One link of an indexing chain carries a fixture; 4,500 a year. Origin: middle of its hinge line; x along, z up.

- Taut pitch 80.00 mm. Pins of 11.99 mm, 44 long, turn in two needle cups (16 outside, 10 wide, 12.03 under the needles), with 12 × 20 × 1 thrust washers. An M4 screw locks each pin at y = −17. Each hinge folds 30 degrees and needs greasing through a 3 mm nipple.
- M6 stud rollers, their studs 16 mm long and plain over the first 8: on both flanks (y = ±22) at x = ±23, z = −12; two below at y = ±13, seated at z = −18, with nuts.
- Slot for the link: 46 mm wide.
- Fixture face at z = 15: M5 at (17, −16) and (−17, 16), 4 mm dowels at the opposite corners.
- Worst side roller: 890 N, 6 mm outside the flank. Chain pull: 1,085 N.
- Low mass, since all links accelerate together.

All links start and stop together, so I use 6061-T6. It is milled from flat bar with both hinge bores and the stud holes in one set-up, since these decide where the fixture stops; then it is tumbled and anodised, with the hinge bores, roller seats and dowel holes plugged against the coat: 10 µm of it would close a bore by about 0.01 mm, which is all the play that a pin has in the fork.

One end is a fork, the other a tongue, so a single part makes the chain. Half the needle play, 0.02 mm, lengthens each taut link, and the bores are therefore 79.98 mm apart. The tongue is 23.8 mm wide, with recesses that hold the washers. The fork gap of 24.9 leaves them 0.1 mm of play.

The cup seat is 15.97 mm with 3 mm of wall. At 1,085 N over some 130 mm² that is under 9 MPa. The roller studs load the metal more: if the first 8 mm of the seat took everything, the edge would see about 160 MPa, still below yield.

Two 15 mm wells sink the lower rollers' nuts under the face. The belly slopes at 35 degrees toward the ears, which gives room to fold.

The model, in CadQuery:

```python
"""Link. The hinge line is the x axis: the fork at -x, the tongue at +x, the fixture face up."""

from math import cos, radians, sin, tan
import cadquery as cq

PITCH = 80
LINK_W = 44
EAR_R = 11
EAR_GAP = 0.5
TONGUE_W = 23.8
THRUST_T = 1
THRUST_SEAT_D, THRUST_Y, THRUST_PLAY = 20.1, 11.4, 0.1  # the thrust washers lie in recesses of the tongue
FORK_GAP = 2 * (THRUST_Y + THRUST_T) + THRUST_PLAY
PAD_L = 44
PAD_TOP = 15
BELLY = 18
BELLY_SLOPE = 35
WELL_D = 15
WELL_FLOOR = -9.5
FIXTURE_X, FIXTURE_Y = 17, 16
FIXTURE_THREAD, FIXTURE_DOWEL, FIXTURE_DEPTH = 5, 4, 10
PIN_BORE = 12
PIN_D = 11.99  # h6
SET_SCREW, SET_SCREW_Y = 4, 17  # locks the pin in the front ear
CUP_SEAT = 15.97  # low in R6, as light metal asks
NEEDLE_BORE = 12.03  # under the needles of a fitted cup, to ISO 3245
PIN_X = (PITCH - (NEEDLE_BORE - PIN_D)) / 2  # the fork is bored short by half the needles' play, so that the taut chain has the true pitch
NIPPLE_SEAT = 2.97
STUD_D = 6
STUD_THREAD_DEPTH = 18  # from the flank: the first 8 are a plain 6 mm seat, the thread lies beyond
ROLLER_X, ROLLER_DROP = 23, 12  # side rollers, from the middle of the hinge line
GUIDE_ROLLER_Y = 13
EDGE = 0.5  # chamfer round the fixture face
THREAD_PITCH = {4: 0.7, 5: 0.8, 6: 1, 8: 1.25, 10: 1.5, 12: 1.75}
TAP_DRILL = {4: 3.3, 5: 4.2, 6: 5, 8: 6.8, 10: 8.5, 12: 10.2}
DRILL_POINT = 140


def drill_depth(size, depth):
    """A blind thread's core hole goes two pitches further."""
    return depth + 2 * THREAD_PITCH[size]


def tapped_hole(size, depth):
    """The room of a blind thread under z = 0, drawn at its major diameter down to the drill's point."""
    r, bottom = size / 2, -drill_depth(size, depth)
    return (
        cq.Workplane("XZ")
        .polyline([(0, 0), (r, 0), (r, bottom), (0, bottom - r / tan(radians(DRILL_POINT / 2)))])
        .close()
        .revolve(360, (0, 0), (0, 1))
    )


def belly_corners():
    """Where the link's underside leaves the ear, and where it meets the belly."""
    slope = radians(BELLY_SLOPE)
    ear = (PITCH / 2 + EAR_R * sin(slope), -EAR_R * cos(slope))
    return ear, (ear[0] - (BELLY + ear[1]) / tan(slope), -BELLY)


ear, belly = belly_corners()
root = PITCH / 2 - EAR_R - EAR_GAP
fixture_thread = tapped_hole(FIXTURE_THREAD, FIXTURE_DEPTH).val()

link = (
    cq.Workplane("XZ")
    .moveTo(-PAD_L / 2, PAD_TOP)
    .lineTo(PAD_L / 2, PAD_TOP)
    .lineTo(PAD_L / 2, EAR_R)
    .lineTo(PITCH / 2, EAR_R)
    .threePointArc((PITCH / 2 + EAR_R, 0), ear)
    .lineTo(belly[0], belly[1])
    .lineTo(-belly[0], belly[1])
    .lineTo(-ear[0], ear[1])
    .threePointArc((-PITCH / 2 - EAR_R, 0), (-PITCH / 2, EAR_R))
    .lineTo(-PAD_L / 2, EAR_R)
    .close()
    .moveTo(-PIN_X, 0)
    .circle(PIN_BORE / 2)
    .moveTo(PITCH / 2, 0)
    .circle(CUP_SEAT / 2)  # reamed seat of two HK1210
    .extrude(LINK_W / 2, both=True)
    .faces(">Z")
    .edges()
    .chamfer(EDGE)
)

fork_gap = cq.Workplane("XY").box(PITCH, FORK_GAP, 2 * BELLY).translate((-root - PITCH / 2, 0, 0))
tongue_sides = (
    cq.Workplane("XY")
    .pushPoints([(root + PITCH / 2, s * (TONGUE_W + LINK_W) / 2) for s in (1, -1)])
    .box(PITCH, LINK_W, 2 * BELLY)
)
link = link.cut(fork_gap).cut(tongue_sides)

thrust_seat = (
    cq.Workplane("XZ", origin=(PITCH / 2, -THRUST_Y, 0))
    .circle(THRUST_SEAT_D / 2)
    .extrude(THRUST_T)
)
link = link.cut(thrust_seat).cut(thrust_seat.mirror("XZ"))

rollers = [(s * ROLLER_X, -ROLLER_DROP) for s in (1, -1)]
stud_cores = (
    cq.Workplane("XZ")
    .pushPoints(rollers)
    .circle(TAP_DRILL[STUD_D] / 2)
    .extrude(LINK_W / 2, both=True)
)
studs = (
    cq.Workplane("XZ", origin=(0, -LINK_W / 2, 0))
    .pushPoints(rollers)
    .circle(STUD_D / 2)
    .extrude(-STUD_THREAD_DEPTH)
)
link = link.cut(stud_cores).cut(studs).cut(studs.mirror("XZ"))

link = (
    link.copyWorkplane(cq.Workplane("XY", origin=(0, 0, PAD_TOP)))
    .pushPoints([(0, GUIDE_ROLLER_Y), (0, -GUIDE_ROLLER_Y)])
    .cboreHole(STUD_D, WELL_D, PAD_TOP - WELL_FLOOR)
    .pushPoints([(FIXTURE_X, -FIXTURE_Y), (-FIXTURE_X, FIXTURE_Y)])
    .cutEach(lambda loc: fixture_thread.moved(loc), True)
    .pushPoints([(FIXTURE_X, FIXTURE_Y), (-FIXTURE_X, -FIXTURE_Y)])
    .hole(FIXTURE_DOWEL, FIXTURE_DEPTH)
)
link = (
    link.copyWorkplane(cq.Workplane("XY", origin=(0, 0, EAR_R)))
    .pushPoints([(PITCH / 2, 0)])
    .hole(NIPPLE_SEAT, EAR_R)
    .pushPoints([(-PIN_X, -SET_SCREW_Y)])
    .hole(SET_SCREW, EAR_R)
)

result = link
```
